This is the top of a robotic mower: it carries the controls and sheds rain. A sealed lid below keeps the electrics dry. 50,000 a year.

Datum: the lid's top on the height dial's axis; x to the rear, z up. Lid bosses for 3.5 mm screws end at (0, ±16, 17.5), (194, ±30, 28) and (262, ±44, 17.5). The last four also hold the carrying handle.

- Dial: 69 mm across, turns 135° each way, then stops. A 6 × 7 mm ball plunger clicks under it, 22.5 mm ahead of the axis. Its shaft, 16 mm across, runs down through the cover on the axis.
- Keypad: 40 × 96 mm, centred at x 74.
- Stop flap: 48 × 92 mm, centred at x 140, rocking on 5 mm trunnions at x 180, z 26. Two 13 mm coil springs lift it at y ±24. Behind it a 24 mm wide arm runs to x 225 and rests at x 206, y ±9, z 20.5. From the arm a 10 mm magnet leg goes down at x 218, almost to the lid.

The cover, about 475 × 272 mm, meets the skirt's edge in front and the tail cover's behind. Between them its edge passes 5 mm above the drive wheels. Leads pass down through it. Hands strike the flap hard.

Every control needs a fixed place relative to the others, so their seats are moulded into one ASA part. The polished tool gives the finish.

The skin is 3 mm thick, and 3.8 mm in the raised field round dial and keypad. It is curved lengthwise and falling to both sides to shed water. Wells with 2.5 mm floors hold dial, keypad and stop flap. The dial's floor and the pads under the handle sit directly on the lid's bosses, so the loads of dial and handle go into the lid and not through the skin. A blow on the stop flap does pass through the skin, and needs a test.

The dial has 1 mm of clearance all round its well. A curved rib there stops it at 135° either way. A 5.91 mm bore grips the 6 mm plunger.

The flap's trunnions lie in open slots, which the handle can close from above. Two posts, 10 mm across, centre the springs, and two small pads set the flap's rest position.

Holes of 14 to 18 mm let shaft, magnet leg and plugs through. Rain can follow them, which the sealed lid allows.

The part in CadQuery (millimetres):

```python
"""Top cover. The origin lies on the floor under the drive axle; the brief's datum is at x -178, z 194."""

import math
import cadquery as cq

WALL = 2.5  # mouldings
DRAFT = 1  # degrees
FINE_DRAFT = 0.6  # ribs, bosses and bores
SHUT_DRAFT = 3.5  # flanks of the index mark
FAR = 500  # reach of cutting bodies
SIDES = (-1, 1)
CLEAR_D = 4
DIAL_X = -178
DIAL_SWING = 135
STOP_X, STOP_PIVOT_X, STOP_RIM = -38, 2, 220  # the button rocks about a line level with its rim
SEAM = [(-FAR, 193), (-298, 192), (-280, 201), (-200, 207), (-120, 209.5), (-66, 209.5), (-64, 206.5),
        (0, 205), (50, 198), (90, 189), (97, 184.5), (FAR, 177.5)]  # lower edge of the top cover: x, z
CROWN = [(-345, 200), (-300, 211.5), (-224, 220.5), (-142, 225.5), (-60, 227), (0, 224), (60, 216), (120, 204), (170, 190)]
CROWN_HALF, SHOULDER_HALF, SHOULDER_DROP, COVER_WALL = 74, 142, 14, 3
COVER_PLAN, COVER_REAR_BOW = [(140, 104, 14), (104, 136, 8), (-63, 128.5, 4), (-68, 125, 4), (-309, 114, 14, 330)], 460
GLOSS_PLAN, GLOSS_PROUD = [(-70, 70, 6), (-298, 62, 14, 300)], 0.8
DIAL_D = 69
DIAL_TOP = 231
DIAL_FLOOR = 214
DIAL_SCREWS = [(DIAL_X, s * 16) for s in SIDES]
TICK_W = 1
TICK_DEPTH = 0.4
INDEX_R = (38, 44)
DETENT_R, DETENT_Z, DIAL_LUG = 22.5, 219, 7
PLUNGER_D = 6
PLUNGER_L = 7
BALL_PROUD = 1.2
NOTCH_DEPTH = 0.8
PLUNGER_AT = (DIAL_X - DETENT_R, 0, DETENT_Z + NOTCH_DEPTH - BALL_PROUD)
STOP_PLAN = [(24, 46, 5), (-24, 38, 10)]
STOP_FLOOR = 212
STOP_ARM_HALF, STOP_RIB_Y, STOP_REST_X, STOP_REST_Z, TRUNNION_D, TRUNNION_Y = 12, 9, 28, 214.5, 5, 18
STOP_SPRINGS, SPRING_POST = [(STOP_X, s * 24) for s in SIDES], (10, 6.6, 5)  # outside, bore, height
MAGNET_D = 6
MAGNET_X = 40
KEYPAD_X = -104
KEYPAD_SIZE = (20, 48)
KEYPAD_FLOOR = 224
KEYPAD_LEAD = (-96, 14)
HANDLE_SCREWS = [(x, s * y, z) for x, y, z in ((16, 30, 224.5), (84, 44, 214)) for s in SIDES]  # x, y, seat
RAIN_LEAD = (44, 34)
PLUG_HOLE = 16


def slope(degrees):
    return math.tan(math.radians(degrees))


def both(half, rear_bow=0):
    """The corners of a symmetric plan from those of its +y half, listed from the rear to the front."""
    half = [(*c, 0)[:4] for c in half]
    bows = [rear_bow] + [c[3] for c in half]
    return half + [(x, -y, r, bows[i]) for i, (x, y, r, _) in reversed(list(enumerate(half)))]


def oblong(x0, x1, y0, y1, r):
    return [(x1, y0, r), (x1, y1, r), (x0, y1, r), (x0, y0, r)]


def outline(corners, z=0, inset=0):
    """A smooth closed wire round corners (x, y, radius[, radius of the bowed side that follows]), anticlockwise."""
    points, count, arcs = [cq.Vector(c[0], c[1], z) for c in corners], len(corners), []
    right = lambda v: cq.Vector(v.y, -v.x, 0).normalized()
    for i, p in enumerate(points):
        a, b = right(p - points[i - 1]), right(points[(i + 1) % count] - p)
        turn, mitre = math.copysign(1, a.cross(b).z), (a + b) * (1 / (1 + a.dot(b)))
        r = turn * max(corners[i][2] - turn * inset, 0.4)
        arcs.append((p - mitre * (inset + r), r))
    sides = []
    for i, (c0, r0) in enumerate(arcs):
        (c1, r1), out = arcs[(i + 1) % count], right(points[(i + 1) % count] - points[i])
        if bow := (*corners[i], 0)[3]:
            bow, span = bow - inset, (c1 - c0).Length
            along = ((bow - r0) ** 2 - (bow - r1) ** 2 + span**2) / (2 * span)
            centre = c0 + (c1 - c0) * (along / span) - right(c1 - c0) * math.sqrt((bow - r0) ** 2 - along**2)
            n0, n1 = (c0 - centre).normalized(), (c1 - centre).normalized()
            sides.append((n0, n1, cq.Edge.makeThreePointArc(c0 + n0 * r0, centre + (n0 + n1).normalized() * bow, c1 + n1 * r1)))
        else:
            sides.append((out, out, cq.Edge.makeLine(c0 + out * r0, c1 + out * r1)))
    edges = []
    for i, (c, r) in enumerate(arcs):
        a, b = sides[i - 1][1], sides[i][0]
        edges += [cq.Edge.makeThreePointArc(c + a * r, c + (a + b).normalized() * r, c + b * r), sides[i][2]]
    return cq.Wire.assembleEdges(edges)


def tapered(corners, z0, z1, inset=0, draft=DRAFT):
    """A plan at z0, narrowing by the draft toward z1."""
    return cq.Solid.makeLoft([outline(corners, z0, inset), outline(corners, z1, inset + abs(z1 - z0) * slope(draft))], True)


def post(at, d, z0, z1, draft=FINE_DRAFT):
    """A round boss or hole, d across at z0, narrowing by the draft toward z1."""
    base, way, length = cq.Vector(at[0], at[1], z0), cq.Vector(0, 0, math.copysign(1, z1 - z0)), abs(z1 - z0)
    if not draft:
        return cq.Solid.makeCylinder(d / 2, length, base, way)
    return cq.Solid.makeCone(d / 2, d / 2 - length * slope(draft), length, base, way)


def height(line, x):
    (x0, z0), (x1, z1) = next(s for s in zip(line, line[1:]) if s[1][0] >= x)
    return z0 + (z1 - z0) * (x - x0) / (x1 - x0)


def square(half_x, half_y, r, at=(0, 0)):
    return oblong(at[0] - half_x, at[0] + half_x, at[1] - half_y, at[1] + half_y, r)


def sector(r0, r1, z0, z1, start, end):
    """A piece of a ring, narrowing by the draft toward z1."""
    lean = abs(z1 - z0) * slope(FINE_DRAFT)
    return (
        cq.Workplane("XZ")
        .polyline([(r0, z0), (r1, z0), (r1 - lean, z1), (r0 + lean, z1)])
        .close()
        .revolve(end - start, (0, 0, 0), (0, 1, 0))
        .rotate((0, 0, 0), (0, 0, 1), start)
    )


def crown(lift=0):
    """All that lies under the top surface: a curved back with a shoulder falling to each side."""
    def section(y, drop):
        return (
            cq.Workplane("XZ", origin=(0, y, 0))
            .spline([(x, z + lift - drop) for x, z in CROWN])
            .lineTo(CROWN[-1][0], 120)
            .lineTo(CROWN[0][0], 120)
            .close()
            .val()
        )

    stations = ((-SHOULDER_HALF, SHOULDER_DROP), (-CROWN_HALF, 0), (CROWN_HALF, 0), (SHOULDER_HALF, SHOULDER_DROP))
    return cq.Solid.makeLoft([section(y, drop) for y, drop in stations], True)


def cover_wells(grow=0):
    """Wells of the height dial, the keypad and the stop button, and under the handle the trough and slots for the button's arm and trunnions."""
    return [post((DIAL_X, 0), DIAL_D + 2 + 2 * grow, DIAL_FLOOR - grow, 240, -DRAFT),
            tapered(square(*KEYPAD_SIZE, 6, (KEYPAD_X, 0)), KEYPAD_FLOOR - grow, 240, -0.4 - grow, -DRAFT),
            tapered(both(STOP_PLAN), STOP_FLOOR - grow, 240, -0.6 - grow, -DRAFT).moved(cq.Location((STOP_X, 0, 0))),
            tapered(oblong(STOP_X, MAGNET_X + 10, -STOP_ARM_HALF, STOP_ARM_HALF, 3), STOP_FLOOR - grow, 240, -0.3 - grow, -DRAFT),
            tapered(square(TRUNNION_D / 2, TRUNNION_Y, 0.5, (STOP_PIVOT_X, 0)), STOP_RIM - TRUNNION_D / 2 - 0.1 - grow, 240, -0.1 - grow, -FINE_DRAFT)]


def cover_form(inset=0):
    body = tapered(both(COVER_PLAN, COVER_REAR_BOW), 170 - inset, 240, inset - 0.6)
    return body.intersect(crown(-inset)).cut(*cover_wells(min(inset, WALL)))


plunger, (outside, bore, high) = PLUNGER_AT, SPRING_POST
gloss = tapered(both(GLOSS_PLAN), 205, 240).intersect(crown(GLOSS_PROUD)).cut(*cover_wells())
under_seam = (
    cq.Workplane("XZ", origin=(0, FAR, 0))
    .polyline([(-FAR, -FAR), *SEAM, (FAR, -FAR)])
    .close()
    .extrude(2 * FAR)
)
cover = cq.Workplane(obj=cover_form()).union(gloss).cut(cover_form(COVER_WALL)).cut(under_seam)

# in the dial's well: its end stop and the seat of the detent
end_stop = sector(DETENT_R - 2, DETENT_R + 2, DIAL_FLOOR, DETENT_Z - 1, DIAL_SWING + DIAL_LUG, 360 - DIAL_SWING - DIAL_LUG)
cover = (
    cover.union(end_stop.translate((DIAL_X, 0, 0)))
    .union(post(plunger, PLUNGER_D + 3.6, DIAL_FLOOR, DETENT_Z - 1))
    .union(post(plunger, PLUNGER_D + 3.6, DIAL_FLOOR, DETENT_Z - PLUNGER_L - 3))
    .cut(post(plunger, PLUNGER_D - 0.09, DETENT_Z, plunger[2] - PLUNGER_L, 0))
)
index_z = height(CROWN, DIAL_X + INDEX_R[0]) + GLOSS_PROUD - TICK_DEPTH
index_l, grow = INDEX_R[1] - INDEX_R[0], (DIAL_TOP - index_z) * slope(SHUT_DRAFT)
index = (
    cq.Workplane("XY", origin=(DIAL_X + sum(INDEX_R) / 2, 0, index_z))
    .rect(index_l, TICK_W)
    .workplane(offset=DIAL_TOP - index_z)
    .rect(index_l + 2 * grow, TICK_W + 2 * grow)
    .loft(ruled=True)
)
cover = cover.cut(index)

# seats of the stop button's springs, pads on which its arm rests, and level pads under the handle's screws
for at in STOP_SPRINGS:
    cover = cover.union(post(at, outside, STOP_FLOOR - 1, STOP_FLOOR + high))
for s in SIDES:
    cover = cover.union(post((STOP_REST_X, s * STOP_RIB_Y), 4, STOP_FLOOR - 1, STOP_REST_Z))
for at in STOP_SPRINGS:
    cover = cover.cut(post(at, bore, STOP_FLOOR - WALL, STOP_FLOOR + high, -FINE_DRAFT))
under_pads = crown(-1)
for at in HANDLE_SCREWS:
    cover = cover.union(post(at, 16.5, at[2] - 6.5, at[2]).cut(under_pads))
for at in HANDLE_SCREWS:
    cover = cover.cut(post(at, 12, at[2] - 10, at[2] - WALL))
holes = [((DIAL_X, 0), 18), ((MAGNET_X + 0.5, 0), MAGNET_D + 8), (KEYPAD_LEAD, PLUG_HOLE), (RAIN_LEAD, PLUG_HOLE), *((at, CLEAR_D) for at in DIAL_SCREWS + HANDLE_SCREWS)]
for at, d in holes:
    cover = cover.cut(post(at, d, 200, 230, 0))

result = cover
```
